- Insulates an 11 kV terminal rod in a transformer's earthed steel cover: 75 kV impulse, 28 kV for a minute, 120 mm in air to earth.
- Heights: from the cover's top.
- Cover: 8 thick, hole 58. Gasket 54 x 77, 4 thick when squeezed.
- Three claws press down at height 24, from radius 31 outward; below height 20 they leave radius 43 free. Their studs, on radius 55, reach height 50.
- Rod: 12 across, in a 22 mm paper sleeve below height 118. A hexagonal collar on it, 22 across flats and 12 high, pulls up against a 2 mm cushion and must not turn under 12 N m.
- On top: a seal 27 across, under a cap with a 34 bore round the neck. The terminal nut sits 17 above the neck.
- Line pull: 500 N sideways at height 215.
- Rain outside, hot oil inside. Next bushing 228 away.
- 1,200 a year.

Glazed porcelain stands rain, sun, hot oil and surface discharge for decades.

- **Height 172:** the terminal nut comes to 189, which puts it 144 from the nearest claw stud; 120 is asked.
- **Three sheds, 103 across:** each adds at least 30 mm of surface path and keeps a dry strip beneath it.
- **Flange 81 across, 20 thick:** it covers the gasket and clears the claws.
- **Tail to 60 below the cover's top:** it keeps porcelain between the rod and the hole's edge. Its spigot of 54 has 2 of play all round, since firing shrinks each piece a little differently.
- **Hexagonal seat, 23.5 across flats:** the collar measures 25.4 over its corners, so it cannot spin, yet it fits after shrinkage.
- **Strength:** the pull bends the 31 mm neck most, 500 x 50 / 2,800 = 9 MPa, which is low for porcelain.
- **Process:** turned from an extruded blank on a mandrel that forms the hexagon, then glazed and fired.

CAD program (OpenSCAD, mm):

```openscad
// HV porcelain.

$fn = 96;

SAG = 0.025;  // of a facet in the profile's fillets
EPS = 0.01;

SQUEEZED = 0.8;
GASKET_T = 5;
GASKET_GAP = GASKET_T * SQUEEZED;

HV_BODY_R = 28;
HV_SHED_R = 51.5;
HV_FLANGE_R = 40.5;
HV_FLANGE_TOP = 24;
HV_SHED_ZS = [70, 106, 142];
HV_NECK_R = 15.5;
HV_NECK_TOP = 172;
HV_SHED_TIP = 7.5;  // thick
HV_SHED_ROOT = 19.5;  // thick
HV_BORE_R = 14;
HV_LEDGE_Z = 130;
HV_TAIL_Z = -60;
HV_SEAT_AF = 23.5;
HV_SEAT_DEEP = 10;

// [radius, z, fillet]
HV_PORCELAIN = [
    [HV_BORE_R, HV_TAIL_Z], [23, HV_TAIL_Z, 3], [27, -12], [27, GASKET_GAP],
    [HV_FLANGE_R, GASKET_GAP, 2], [HV_FLANGE_R, HV_FLANGE_TOP, 6], [HV_BODY_R, HV_FLANGE_TOP, 3],
    for (i = [0, 1]) let (z = HV_SHED_ZS[i]) each [
        [HV_BODY_R, z, 2], [HV_SHED_R, z, 4.5],
        [HV_SHED_R, z + HV_SHED_TIP, 4], [HV_BODY_R, z + HV_SHED_ROOT, 7]
    ],
    [HV_BODY_R, HV_SHED_ZS[2], 2], [HV_SHED_R, HV_SHED_ZS[2], 4.5],
    [HV_SHED_R, HV_SHED_ZS[2] + HV_SHED_TIP, 4], [HV_NECK_R, 165, 6],
    [HV_NECK_R, HV_NECK_TOP, 1], [7, HV_NECK_TOP], [7, HV_LEDGE_Z], [HV_BORE_R, HV_LEDGE_Z]
];

function unit(v) = v / norm(v);

// points of the arc of radius r that rounds corner p between its neighbours a and b
function fillet(a, p, b, r) =
    let (
        u = unit(a - p),
        v = unit(b - p),
        half = acos(u * v) / 2,
        centre = p + unit(u + v) * r / sin(half),
        from = p + u * r / tan(half) - centre,
        start = atan2(from.y, from.x),
        turn = sign(cross(p - a, b - p)) * (180 - 2 * half),
        steps = ceil(abs(turn) / (2 * acos(1 - SAG / r)))
    )
    [for (i = [0 : steps]) centre + r * [cos(start + turn * i / steps), sin(start + turn * i / steps)]];

function xy(corner) = [corner.x, corner.y];

module outline(corners) {
    n = len(corners);
    polygon([
        for (i = [0 : n - 1])
            let (c = corners[i])
            each len(c) == 3
                ? fillet(xy(corners[(i + n - 1) % n]), xy(c), xy(corners[(i + 1) % n]), c[2])
                : [c]
    ]);
}

module porcelain() {
    difference() {
        rotate_extrude() outline(HV_PORCELAIN);
        // the seat that stops the rod turning
        translate([0, 0, HV_LEDGE_Z - EPS])
            cylinder(r = HV_SEAT_AF / 2 / cos(30), h = HV_SEAT_DEEP + EPS, $fn = 6);
    }
}

porcelain();
```
